This upright shaft carries a vacuum pump's motor and its overhung rotor, and lifts oil to the upper bearings. Heights, in mm, are from their underside.

- Upper bearings: three, bore 25 mm, 0 to 36 mm. Each 0.001 mm of tightness adds 60 N to their 150 N preload.
- Above them: seal sleeve and shim to 75.1, disc hub (Ø22 bore, 4 mm key) to 115.1, and a clamping washer.
- On Ø32 bores: balance ring, −112 to −94; motor core, −94 to −34; oil flinger, from −24.
- Lower bearing: 17 × 14 mm, −152 to −138 mm, held from below by an M17 × 1 lock nut.
- Oil enters at −176, by a nozzle with a filter above it in a Ø8 × 14 mm seat, and leaves at 39, by a groove and holes in the seal sleeve. None may reach the vacuum above. A fixed sleeve of Ø31.4 bore, −12 to 0 mm, should return leaking oil downward.
- 18,000 rpm, clockwise from above; 2.4 N m peak; gas lifts the disc with an estimated 1,300 N.
- 500 a year.

Torque hardly loads this shaft: at the keyseat, where 19.5 mm is left, 2.4 N m gives 1.6 MPa. Running true matters more. I turn it from hardened and tempered 42CrMo4 and grind the seats between centres. The top has a 60° centre hole with a Ø2.5 pilot and a Ø5.3 mouth: in a 90° cone with no pilot, a 60° centre would touch only with its tip. At the foot, a 60° countersink of Ø9 spares the centre the bare edge of the Ø8 bore, and leaves the nozzle a ring of end face 1 mm wide to seat on.

The upper seat is ground 0 to 0.002 mm over the bore marked on its bearing set, because more would overload the preload. A shoulder at its foot takes the whole stack: bearings, sleeve, shim and hub, clamped by nuts on an M16 × 1.5 thread. The gas lift adds at most 1,300 N / 145 mm² = 9 MPa in the relief under that thread.

A Ø35 collar locates the motor core from one side and the flinger from the other.

A Ø6 bore rises from the foot and ends blind just past a Ø2 cross hole above the bearings, so no oil goes on through it. Under those bearings a four-start left-handed thread, 0.2 mm clear of its sleeve, screws oil back down.

CAD program (CadQuery, mm):

```python
"""Shaft, with its foot at z = 0, 176 below the underside of the upper bearings.

Constants that begin with Z_ are heights over the pump's floor, where the foot stands at 28.
"""

import math

import cadquery as cq

Z_DECK = 255
DISC_GAP = 0.12  # under the disc, cold, as the shim sets it
PLATE_T = 24
KEY_W = 4
KEY_L = 16
KEYSEAT_R = 8.5
HUB_H = 40
HUB_BORE = 22
HUB_FIT = 0.015
Z_DISC = Z_DECK + PLATE_T + DISC_GAP
Z_KEY = Z_DISC + HUB_H / 2
UPPER_BEARING, LOWER_BEARING = (25, 47, 12, 6.4, 15), (17, 47, 14, 8.7, 10)  # 7005 and 7303: bore, outside, width, ball, balls
Z_UPPER = 204
Z_LOWER = 52
LOWER_FIT = 0.012
UPPER_FIT = 0.001  # 0 to 0.002 over the bore that is marked on the set: each 0.001 adds 60 N to its 150 N of preload
Z_SEAL = Z_UPPER + 3 * UPPER_BEARING[2]
Z_SHAFT, Z_SHAFT_TOP, OIL_BORE = 28, 346, 6
ROTOR_WASHER_T = 8
ROTOR_WASHER_SEAT = 4.5
OIL_HOLE_D = 2
OIL_HOLE_Z = 3
NOSE_D, SHAFT_NECK_D, SHAFT_COLLAR_D = 12, 24, 35
Z_FLINGER = 180
BALANCE_L = 18
RETURN_D = 31
RETURN_L = 12
RETURN_RUN_OUT = 4
RETURN_ROOT, RETURN_LEAD, RETURN_STARTS, RETURN_GROOVE = 30, -32, 4, 3  # left-handed
LOCK_THREAD, ROTOR_THREAD, GRINDING_RELIEF = (17, 1), (16, 1.5), (0.3, 2)
CENTRE_D, CENTRE_PILOT, FOOT_CENTRE_D = 5.3, (2.5, 5.5), 9  # 60 degree centres for grinding: mouth at the top, its pilot's diameter and depth, and mouth at the foot
NOZZLE_SEAT = (8, 14)
RETURN_Z = (Z_UPPER - RETURN_L - Z_SHAFT, Z_UPPER - 3 - Z_SHAFT)
Z_CORE = 110
CORE_H = 60
MOTOR_SEAT_D = 32


def turned(points):
    return cq.Workplane("XZ").polyline(points).close().revolve(360, (0, 0, 0), (0, 1, 0))


def ring(radii, heights):
    """A turned ring between two radii and two heights."""
    (r0, r1), (z0, z1) = radii, heights
    return turned([(r0, z0), (r1, z0), (r1, z1), (r0, z1)])


def centre_depth(mouth, hole):
    """How deep a 60 degree centre goes from its mouth to the hole in it."""
    return (mouth - hole) / 2 / math.tan(math.radians(30))


def helical_ribs(r0, r1, z0, z1, lead, starts, thick):
    """Ribs of even thickness between two radii; a negative lead is left-handed."""
    span = math.radians(360 * thick / abs(lead))

    def at(r, angle):
        return (r * math.cos(angle), r * math.sin(angle))

    rib = (
        cq.Workplane("XY", origin=(0, 0, z0))
        .moveTo(r0, 0)
        .lineTo(r1, 0)
        .threePointArc(at(r1, span / 2), at(r1, span))
        .lineTo(*at(r0, span))
        .threePointArc(at(r0, span / 2), (r0, 0))
        .close()
        .twistExtrude(z1 - z0, 360 * (z1 - z0) / lead)
    )
    return [rib.rotate((0, 0, 0), (0, 0, 1), 7 + 360 * k / starts) for k in range(starts)]


def shaft_steps():
    """Diameter, start and end of each step, from the shaft's foot."""
    ends = {
        "nose": (NOSE_D, Z_LOWER - 12), "lock thread": (LOCK_THREAD[0], Z_LOWER - 1), "lock relief": (15.4, Z_LOWER + 1),
        "lower seat": (LOWER_BEARING[0] + LOWER_FIT, Z_LOWER + LOWER_BEARING[2]), "neck": (SHAFT_NECK_D, Z_CORE - BALANCE_L - 2), "motor seat": (MOTOR_SEAT_D + 0.04, Z_CORE + CORE_H),
        "collar": (SHAFT_COLLAR_D, Z_FLINGER), "flinger seat": (MOTOR_SEAT_D + 0.04, Z_UPPER - RETURN_L - RETURN_RUN_OUT),
        "return root": (RETURN_ROOT, Z_UPPER), "upper seat": (UPPER_BEARING[0] + UPPER_FIT, Z_DISC - 3),
        "hub seat": (HUB_BORE + HUB_FIT, Z_DISC + HUB_H + ROTOR_WASHER_SEAT - 0.5), "rotor relief": (13.6, Z_DISC + HUB_H + ROTOR_WASHER_T - 1), "rotor thread": (ROTOR_THREAD[0], Z_SHAFT_TOP)}
    starts = [Z_SHAFT] + [end for _, end in ends.values()]
    return {name: (d, start - Z_SHAFT, end - Z_SHAFT) for (name, (d, end)), start in zip(ends.items(), starts)}


def shaft_reliefs():
    """Where the wheel runs out at the shoulder of each ground seat: radius and heights."""
    steps, (deep, wide) = shaft_steps(), GRINDING_RELIEF
    return [(d / 2 - deep, (end - wide, end) if start < steps["collar"][1] else (start, start + wide)) for name, (d, start, end) in steps.items() if "seat" in name]


def shaft_blank():
    """The steps, with chamfers on the ends, the threads, and the motor, upper and hub seats."""
    steps, profile = shaft_steps(), [(0, 0)]
    for name, (d, start, end) in steps.items():
        r, lead = d / 2, 1 if "thread" in name else 0.5
        if name in ("nose", "lock thread", "motor seat"):
            profile += [(r - lead, start), (r, start + lead), (r, end)]
        elif name in ("upper seat", "hub seat", "rotor thread"):
            profile += [(r, start), (r, end - lead), (r - lead, end)]
        else:
            profile += [(r, start), (r, end)]
    return turned(profile + [(0, Z_SHAFT_TOP - Z_SHAFT)])


feed, land = Z_SEAL + OIL_HOLE_Z - Z_SHAFT, -RETURN_LEAD / RETURN_STARTS - RETURN_GROOVE
top = Z_SHAFT_TOP - Z_SHAFT

shaft = shaft_blank()
for radius, heights in shaft_reliefs():
    shaft = shaft.cut(ring((radius, radius + 1), heights))
pilot_d, pilot_depth = CENTRE_PILOT
shaft = shaft.cut(turned([
    (0, top), (CENTRE_D / 2, top), (pilot_d / 2, top - centre_depth(CENTRE_D, pilot_d)),
    (pilot_d / 2, top - pilot_depth), (0, top - pilot_depth - 0.3 * pilot_d),
]))  # centre hole

# a four-start thread screws oil down, away from the seal
for rib in helical_ribs(RETURN_ROOT / 2 - 0.5, RETURN_D / 2 + 0.5, *RETURN_Z, RETURN_LEAD, RETURN_STARTS, land):
    shaft = shaft.union(rib)
shaft = shaft.cut(ring((RETURN_D / 2, RETURN_D), (RETURN_Z[0] - 1, RETURN_Z[1] + 1)))

# oil rises in the bore, and leaves above the upper bearings
seat_d, seat_depth = NOZZLE_SEAT
oil_bore = turned([
    (0, 0), (FOOT_CENTRE_D / 2, 0), (seat_d / 2, centre_depth(FOOT_CENTRE_D, seat_d)),  # the foot's centre
    (seat_d / 2, seat_depth), (OIL_BORE / 2, seat_depth),
    (OIL_BORE / 2, feed + 2), (0, feed + 2 + 0.3 * OIL_BORE),
])
oil_hole = cq.Workplane("XZ", origin=(0, 0, feed)).circle(OIL_HOLE_D / 2).extrude(RETURN_D, both=True)
shaft = shaft.cut(oil_bore).cut(oil_hole)

keyseat = cq.Workplane("XZ", origin=(0, KEYSEAT_R, Z_KEY - Z_SHAFT)).slot2D(KEY_L, KEY_W, 90).extrude(-KEY_W)
result = shaft.cut(keyseat)
```
